The band of a grating spectrometer is set by two narrow slits, each in front of a concave mirror. We need a carrier for them, two in each instrument and 6,000 a year. Distances are from the slit's plane toward the mirror.

- Slit: 0.25 x 2 mm, in a steel foil 9.5 mm across and 0.1 mm thick, which is easily damaged.
- Mirror: 20 mm across, 88 mm away. Seen from the slit's middle, the beam may cover only about 15 mm of it, because light that passes the mirror's edge strays through the instrument.
- Bench: a reamed 11.5 mm bore through a wall about 6 mm thick. An M3 set screw presses from above at 4.3 mm.
- In assembly the slit is moved along the beam to focus it, turned until it stands upright, and then locked.
- Inner surfaces must not send light on.

Focusing needs a sliding movement and setting the slit upright needs a turning one. A plain round tube in a reamed bore gives both, so the carrier is turned from aluminium bar, 11.46 mm across for the 11.5 mm bore.

The far end is closed except for a 3.7 mm hole, 22 mm from the slit. That stop sets the beam: 88 x 3.7 / 22 = 15 mm at the mirror. The drill's cone leaves the end only about 0.5 mm thick at the hole, so there is little inner edge to reflect light.

The foil lies in a seat 9.56 mm wide and 1 mm deep, 0.9 mm below the rim, where a flat surface can't touch it. Seat, 8 mm bore and stop are cut in one chucking, which keeps slit and stop on one axis. The wall under the set screw is 1.7 mm thick. The stop's end has a 0.5 mm chamfer, and the tube is anodised black.

A smooth bore would send light on. Light that leaves the slit's middle at 16 to 24 degrees to the axis meets the wall 9 to 14 mm from the slit, at a glancing angle where black anodising still shines, and one reflection off a smooth wall takes it out through the stop and past the mirror's edge. For light from the slit's ends the stretch is 7.5 to 15 mm. So the bore has a fine 60-degree thread, 0.5 mm in pitch, from 7 to 18 mm from the slit. Its flanks throw this light back. It is 0.43 mm deep, which brings its crests to an edge and leaves no smooth wall between them. The wall is still 1.3 mm thick there, and the thread starts 1.2 mm past the set screw, which leaves room to slide the tube for focus.

CAD program (OpenSCAD, mm):

```openscad
// Slit tube. Carries a slit on z = 0 and an aperture stop at its far end. It is slid to focus, turned to set the slit upright, and locked.

$fn = 96;

FOIL_D = 9.5;
TUBE_D = 11.5;
TUBE_L = 23;
TUBE_BORE = 8;
TUBE_DEPTH = 21.2;
TRAP_Z = 7;  // light-trapping thread in the bore: its start, clear of the set screw
TRAP_TURNS = 22;
TRAP_PITCH = 0.5;
TRAP_T = 0.43;  // 60-degree flanks that meet in sharp crests
FOIL_SEAT = 1;
STOP_D = 3.7;  // the stop holds the beam to f/6: no light meets the grating twice
CHAMFER = 0.5;
eps = 0.01;

function slope(angle) = tan(angle);

module chamfered_rod(r, l, c) {
    rotate_extrude()
        polygon([[0, 0], [r, 0], [r, l - c], [r - c, l], [0, l]]);
}

// The light trap's outline in a wall of radius r. The thread is drawn as rings
function light_trap(r) = [
    for (k = [0 : 2 * TRAP_TURNS])
        [r + (k % 2) * TRAP_T, FOIL_SEAT + TRAP_Z + k * TRAP_PITCH / 2]
];

// A blind hole up from z = 0, with the light trap in its wall and the drill's point at its end
module drilled_hole(d, depth) {
    rotate_extrude()
        polygon(concat(
            [[0, -eps], [d / 2, -eps]],
            light_trap(d / 2),
            [[d / 2, depth], [0, depth + d / 2 / slope(59)]]
        ));
}

translate([0, 0, -FOIL_SEAT])
    difference() {
        chamfered_rod(TUBE_D / 2 - 0.02, TUBE_L, CHAMFER);
        translate([0, 0, -eps])
            cylinder(r = FOIL_D / 2 + 0.03, h = FOIL_SEAT + eps);
        drilled_hole(TUBE_BORE, TUBE_DEPTH);
        translate([0, 0, -eps])
            cylinder(d = STOP_D, h = TUBE_L + 2 * eps);
    }
```
